- Purpose: cover the large pulley of a toothed belt drive on the back of a robot's elbow, and hold the fixed tube that guides a torch cable through that pulley.
- Datum: the pulley's axis, x towards the motor's axis, which is 132 mm away.
- Opening in the elbow: 50 mm radius round the datum, narrowing to 34 mm round the motor's axis.
- A spacer under the motor's mounting plate covers the far end. Its straight edge is at x 92.0, from y −54 to 54.
- A fitter must be able to take this cover off without slackening the belt.
- Elbow threads, M4: (−58, 0), (0, ±58), (70, ±49).
- Cable tube: 44 mm outside, with a flange on the outer side and three M3 screws on a 58 mm circle, at 60°, 180° and 300°. It reaches 122 mm in from the cover's outer face, and the wire feeder stands on the same axis, 78 mm behind the flange. The cable rubs and twists in it.
- Spatter and dust; 1,000 pieces a year.

Because the belt must stay tight, this cover cannot carry the motor. It stops at the spacer's straight edge with a 0.3 mm gap, and comes off while the motor stays in place. The tube has to be drawn out with it, and 78 mm is too little room for that, so the wire feeder comes off first.

The outline follows the opening: a 66 mm radius round the pulley, running on tangents to a straight edge 108 mm long. That overlaps the opening by 16 mm at the round end and puts the M4 holes 8 mm from the edge.

The tube's screws need threads in the cover, as there is no reaching behind it for nuts. DC01 steel of 3 mm gives M3 screws six turns and takes the cable's rubbing without bending. A 44.3 mm hole lets the tube through with little play. Everything lies in one plane, so the part is laser-cut, tapped and powder coated, with no bends. The M3 threads are plugged during coating, as powder would clog them.

The part in CadQuery (millimetres):

```python
"""Belt cover."""

import math
import cadquery as cq

CLEARANCE = {3: 3.4, 4: 4.5, 5: 5.5, 6: 6.6, 8: 9, 10: 11, 16: 18}  # ISO 273


def belt_centres(teeth, small, large):
    """Distance between two pulleys for a belt of so many teeth."""
    free, step = BELT_PITCH * (teeth - (small + large) / 2), BELT_PITCH * (large - small) / (2 * math.pi)
    return (free + math.sqrt(free**2 - 8 * step**2)) / 4


AXIS = (0, 0)
BELT_PITCH = 5
J4_BELT = (94, 34, 48)  # teeth of belt, motor pulley and reducer pulley
PLATE = 3
J4_CENTRES = belt_centres(*J4_BELT)
BELT_COVER_SEAM = (40, 54)  # the cover ends so far before the motor, and is twice so wide there; it comes off with the belt tight
BELT_COVER_RADIUS = 66
BELT_COVER_BOLTS = (4, [(-58, 0), (0, 58), (0, -58), (70, 49), (70, -49)])  # thread, points
J4_LINER = (44, 40, 70, 5, 122)  # outside, bore, flange, its thickness, length
J4_LINER_BOLTS = (3, 58, 3, 60)  # thread, pitch circle, count, start angle

edge, half = J4_CENTRES - BELT_COVER_SEAM[0] - 0.3, BELT_COVER_SEAM[1]

# the sides run from the corners of the seam on tangents to the round end
angle = math.acos(BELT_COVER_RADIUS / math.hypot(edge, half)) + math.atan2(half, edge)
u, v = BELT_COVER_RADIUS * math.cos(angle), BELT_COVER_RADIUS * math.sin(angle)

bolt, bolt_points = BELT_COVER_BOLTS
liner_bolt, liner_circle, count, start = J4_LINER_BOLTS

result = (
    cq.Workplane("XY")
    .moveTo(u, v)
    .threePointArc((-BELT_COVER_RADIUS, 0), (u, -v))
    .lineTo(edge, -half)
    .lineTo(edge, half)
    .close()
    .pushPoints(bolt_points)
    .circle(CLEARANCE[bolt] / 2)
    .pushPoints([AXIS])
    .circle((J4_LINER[0] + 0.3) / 2)
    .polarArray(liner_circle / 2, start, 360, count)
    .circle(liner_bolt / 2)
    .extrude(PLATE)
)
```
